A sheet steel sleeve slides up and down a painted mast column and is clamped by hand at the chosen height. This piece fills the 3 mm gap between them on the clamping side, guides the sleeve and spares the paint. The column's side is 50 mm deep, with outer bend radii of 2.4 mm. Three M5 clamp screws pass through sleeve, pad and an upright 6.6 mm slot in the column into a nut bar inside it, 12 mm ahead of the column's middle and 12, 65.5 and 119 mm above the sleeve's lower edge. The sleeve with its sensor weighs 2.9 kg. Dry indoor use, 500 a year.

Paint would scrape if steel slid on steel, so the pad is plastic: ABS sheet of 3 mm, exactly the gap. A flat outline with three holes needs no mould at 500 a year; a router cuts it. A laser would melt the edges of ABS and give off toxic fumes, hydrogen cyanide among them.

It is 42 mm wide, which leaves 4 mm to each edge of the column's side, so it bears on the flat and not on the bends. At 127 mm high it starts 2 mm above the sleeve's edge and reaches 10 mm beyond the outer screws. One long pad, not three washers, spreads the clamping and keeps the sleeve from rocking.

Holding 28 N at a friction of 0.3 takes about 95 N of clamping in all, which three hand-tightened screws exceed easily. The holes are 5.5 mm, for free M5 screws, and the corners have a 3 mm radius.

CAD program (CadQuery, mm):

```python
"""Clamp pad, drawn lying flat: x runs to the rear from the column's middle, y up from the sleeve's lower edge."""

import cadquery as cq

CLAMP_Y, CLAMP_ZS = -12, (12, 65.5, 119)  # on the right side, above the sleeve's lower edge
CLAMP_PAD = (42, 127, 3)
CLEAR = {3: 3.4, 4: 4.5, 5: 5.5, 6: 6.6, 8: 9}  # clearance holes


def make_clamp_pad():
    return (
        cq.Workplane("XY")
        .center(0, CLAMP_ZS[1])
        .rect(*CLAMP_PAD[:2])
        .extrude(CLAMP_PAD[2])
        .edges("|Z")
        .fillet(3)
        .faces(">Z")
        .workplane(origin=(0, 0, CLAMP_PAD[2]))
        .pushPoints([(CLAMP_Y, z) for z in CLAMP_ZS])
        .hole(CLEAR[5])
    )


result = make_clamp_pad()
```
